Three folding blades of a drone's propeller must be joined to a motor that hangs with its face downward.

Datum: the motor's flat face and shaft axis; depths run downward.
- Motor: a 14.96 mm pilot, 2 mm deep, with a screw head 9.5 mm across and 2.75 mm deep on it. Three M4 threads on a 31 mm circle, midway between the blades.
- Blades: eyes with an 8.2 mm bore, 36 mm from the axis, 120 degrees apart. Each eye with its washers and spring makes a stack 11.2 mm high.
- A plate with 4.5 mm holes closes the stacks from below and must be held tight without jamming the blades.
- Speed 3,850 rpm; 5 N·m; 135 N of lift; each blade pulls outward with 1,350 N.
- Rain and spray. Balance matters.
- 400 a year.

The blades' pull is the largest load. I mill three 8 mm pins in one piece with the hub, so no joint can work loose under 1,350 N. The blade's middle is 4.6 mm from the hub's face. Even if the pin stood alone, 6.2 N·m on its hollow section of 47 mm³ makes 132 MPa, about a quarter of the yield of 7075-T6. Lift also tips each blade on its pin, which a spin test must prove.

Each pin is exactly 11.2 mm long. The lower plate is screwed hard against the pins' ends, and the spring in the stack alone sets the blades' friction.

The disc is 6 mm thick, which buries the motor's pilot and screw head with 1.25 mm to spare. A 15 mm bore centres it on the pilot. Its three lobes are 22 mm wide, and blends of 50 mm radius join them. A tight corner there would break into the motor screws' holes; this leaves 2.7 mm outside them.

Pins, outline, bore and holes are cut in one set-up, which keeps them true to each other for balance.

The model, in CadQuery:

```python
"""Propeller hub. The plate is screwed tight on the pins' ends; a wave spring under each blade gives the friction."""

import math
import cadquery as cq

CLEAR = {3: 3.4, 4: 4.5, 5: 5.5, 6: 6.6}  # ISO 273 medium
LEAD_IN = 0.5
SHAFT_CAP_D = 15
BLADE_R = 36
HUB_T = 6
LOBE_D = 22
HUB_BLEND = 50
HUB_SCREW_R = 15.5
BLADE_PIN = 8
BLADE_ROOT_T = 6
WASHER_T = 1.6
WAVE_GAP = 2
BLADE_STACK = BLADE_ROOT_T + 2 * WASHER_T + WAVE_GAP


def sin(degrees):
    return math.sin(math.radians(degrees))


def cos(degrees):
    return math.cos(math.radians(degrees))


def tan(degrees):
    return math.tan(math.radians(degrees))


def turned(x, y, degrees):
    return x * cos(degrees) - y * sin(degrees), x * sin(degrees) + y * cos(degrees)


HUB_SCREWS = [turned(HUB_SCREW_R, 0, 60 + 120 * k) for k in range(3)]


def trefoil(width, blend):
    """Three round-ended arms out to the blade pivots."""
    half = width / 2
    root = (half + blend) / tan(60)  # where the blend runs into the arm's side
    waist = (half + blend) / sin(60) - blend
    wire = cq.Workplane("XY").moveTo(root, -half)
    for angle in (0, 120, 240):
        wire = (
            wire.lineTo(*turned(BLADE_R, -half, angle))
            .threePointArc(turned(BLADE_R + half, 0, angle), turned(BLADE_R, half, angle))
            .lineTo(*turned(root, half, angle))
            .threePointArc(turned(waist, 0, angle + 60), turned(root, -half, angle + 120))
        )
    return wire.close()


plate = (
    trefoil(LOBE_D, HUB_BLEND)
    .pushPoints([(0, 0)])
    .circle(SHAFT_CAP_D / 2)
    .pushPoints(HUB_SCREWS)
    .circle(CLEAR[4] / 2)
    .extrude(-HUB_T)
    .edges(cq.selectors.NearestToPointSelector((0, 0, 0)))
    .chamfer(LEAD_IN)
)

pins = (
    cq.Workplane("XY")
    .polarArray(BLADE_R, 0, 360, 3)
    .circle(BLADE_PIN / 2)
    .extrude(-(HUB_T + BLADE_STACK))
)

hub = plate.union(pins).faces("<Z").edges().chamfer(LEAD_IN)

result = (
    hub.copyWorkplane(cq.Workplane("XY"))
    .polarArray(BLADE_R, 0, 360, 3)
    .hole(4)
)
```
